Towels and bottles, up to 10 kg, stand on this middle shelf of an open bathroom unit. It is fixed, not movable, and helps to hold the unit square.

It sits between two uprights whose faces are 258 mm apart and whose front edges are 422 mm from the wall. Each upright has places for two connector bolts, 98 and 354 mm from the wall, and two 8 mm dowels, at 130 and 322 mm. All lie on one line, 255 mm above the unit's underside, which is to be the shelf's mid-plane. Behind it a thin back panel passes from top to bottom without a break; its front face is 43 mm from the wall. The user sees the shelf from above and in front, and sets wet things on it. 10,000 are needed each year.

Over a 258 mm span 10 kg is a light load. In 16 mm MDF the shelf bends under 0.1 mm, taking 2,500 N/mm². The thickness comes from the connectors: a cam pocket is 12.5 mm deep and needs some board left behind it.

The material is moisture-resistant MDF with melamine on both faces. The board is 375 mm deep. Its taped rear edge stops 1 mm short of the back panel, so the panel slides past it. At the front it ends 420 mm from the wall, and 1 mm tape brings it to 421, just behind the uprights' edges. The rear edge has the same 1 mm tape: water that runs off the back of the shelf gets into the 1 mm gap and would swell bare MDF.

The cam pockets open on the underside, which leaves the upper face whole for wet things. Each end has two bolt bores, 28 mm deep, and two dowel bores, 21 mm deep; the dowels carry the weight. Saw, edge bander and drilling machine make it without any routing.

The part in FreeCAD (millimetres):

```python
"""Shelf board.

The origin is the middle of its lower rear edge, 45 mm from the wall and 247 mm above the unit's underside.
The front lies towards -Y; CAM_YS and DOWEL_YS are counted from the wall.
"""

import FreeCAD as App
import Part
from FreeCAD import Vector

T = 16
EDGING = 1  # tape on the front and rear edges, not drawn here
DEPTH, SHELF_W = 422, 290
SETBACK = 1  # behind the uprights' front edges, and also the gap to the back panel
SHELF_INNER_W = SHELF_W - 2 * T
BOARD_D = DEPTH - SETBACK - EDGING
BACK_T, BACK_INSET = 3, 40  # the back panel's thickness, and its distance from the wall
MIDDLE_D = BOARD_D - BACK_INSET - BACK_T - SETBACK - EDGING
CAM_D, CAM_DEPTH, CAM_REACH, CAM_BORE = 15, 12.5, 34, 28
DOWEL_D = 8
DOWEL_BORE = 21
CAM_YS, DOWEL_YS = (-98, -354), (-130, -322)

length = SHELF_INNER_W
depth = MIDDLE_D
height = T
rear = MIDDLE_D - BOARD_D

panel = Part.makeBox(length, depth, height, Vector(-length / 2, -depth, 0))

# The holes for the board's cams, bolts and dowels
cams = [Part.makeCylinder(CAM_D / 2, CAM_DEPTH, Vector(CAM_REACH - length / 2, y - rear, 0)) for y in CAM_YS]
bolts = [
    Part.makeCylinder(DOWEL_D / 2, CAM_BORE, Vector(-length / 2, y - rear, T / 2), Vector(1, 0, 0))
    for y in CAM_YS
]
dowels = [
    Part.makeCylinder(DOWEL_D / 2, DOWEL_BORE, Vector(-length / 2, y - rear, T / 2), Vector(1, 0, 0))
    for y in DOWEL_YS
]

for hole in cams + bolts + dowels:
    panel = panel.cut(hole).cut(hole.mirror(Vector(0, 0, 0), Vector(1, 0, 0)))

result = panel
Part.show(result)
```
